- Job: carry the drive from a small motor to a floor robot's side brush, over two fixed steel pins of 2 mm; two drives a robot.
- Reduction wanted: 49 to 1 in all.
- Motor pinion: acetal, 12 teeth, module 0.5, profile shift +0.3. Output gear: acetal, 40 teeth, module 0.5, shift −0.3.
- Centre distances: motor to first pin 14.5 mm, pin to pin 14.5 mm, second pin to output 13 mm.
- Heights from the gearbox floor: motor pinion 6.4 to 9.6 mm, output teeth 0.4 to 3.2 mm. Free length on the first pin 2.6 to 8.9 mm, on the second 0 to 6.3 mm.
- Room round each pin: radius 12.6 mm.
- Motor about 6,900 rpm; a jammed brush takes up to 0.1 N m at the output. Greased, closed box.
- 200,000 pieces a year for all pins.

The output stage gives 40 / 12 = 3.33, so the two others must make 14.7 together, or 3.83 each. That is 46 to 12 twice, and both centre distances of 14.5 mm fit it at module 0.5. One double gear therefore serves on both pins, from a single tool.

It has a 46-tooth wheel 2.2 mm wide and a 12-tooth pinion 3.7 mm long below it, 5.9 mm in all, with 0.4 mm of end play. The pinion is shifted by +0.3 to thicken its roots, the wheel by −0.3 to keep the centres. The bore is 2.12 mm.

A jam puts 0.1 / 0.010 = 10 N on the last pinion. On the 2.8 mm shared face that is 10 / (2.8 × 0.5 × 0.3) = 24 MPa, which PA6 bears. Nylon also runs well against the two acetal neighbours. The price of one part is that the middle mesh runs nylon on nylon and relies on its grease.

The model, in CadQuery:

```python
"""Brush gear.

z = 0 is the pinion's lower end. With the end play halved it stands 2.8 mm above the gearbox floor on the first pin and 0.2 mm on the second.
"""

from math import acos, cos, degrees, pi, radians, sin, tan
import cadquery as cq

SHIFT, BACKLASH = 0.3, 0.06
PIN_D = 2
BRUSH_STAGES = ((0.5, 12, 46), (0.5, 12, 46), (0.5, 12, 40))  # 49 to 1


def polar(r, angle):
    return r * cos(radians(angle)), r * sin(radians(angle))


def teeth(module, count, shift, z0, z1):
    """Involute spur teeth of 20 degrees, one of them on +x."""
    pitch = module * count / 2
    base, tip, root = pitch * cos(radians(20)), pitch + module * (0.95 + shift), pitch - module * (1.3 - shift)
    involute = lambda r: degrees(tan(acos(base / r)) - acos(base / r))
    half = lambda r: degrees((module * (pi / 2 + 2 * shift * tan(radians(20))) - BACKLASH) / (2 * pitch)) + involute(pitch) - involute(max(r, base))
    flank = lambda r, side, k: polar(r, 360 * k / count + side * half(r))
    middle = base + 0.4 * (tip - base)

    outline = cq.Workplane("XY", origin=(0, 0, z0)).moveTo(*flank(root, -1, 0))
    for k in range(count):
        if k > 0:
            outline = outline.lineTo(*flank(root, -1, k))
        outline = (
            outline.lineTo(*flank(base, -1, k))
            .threePointArc(flank(middle, -1, k), flank(tip, -1, k))
            .lineTo(*flank(tip, 1, k))
            .threePointArc(flank(middle, 1, k), flank(base, 1, k))
            .lineTo(*flank(root, 1, k))
        )
    return outline.close().extrude(z1 - z0)


def cluster(wheel, pinion, z0, z1, z2):
    """A wheel from z0 to z1 and the next stage's pinion, which goes on from there to z2."""
    return (
        teeth(wheel[0], wheel[2], -SHIFT, z0, z1)
        .union(teeth(pinion[0], pinion[1], SHIFT, z1, z2))
        .faces("<Z")
        .workplane(origin=(0, 0, 0))
        .hole(PIN_D + 0.12)
    )


result = cluster(*BRUSH_STAGES[0:2], 5.9, 3.7, 0)
```
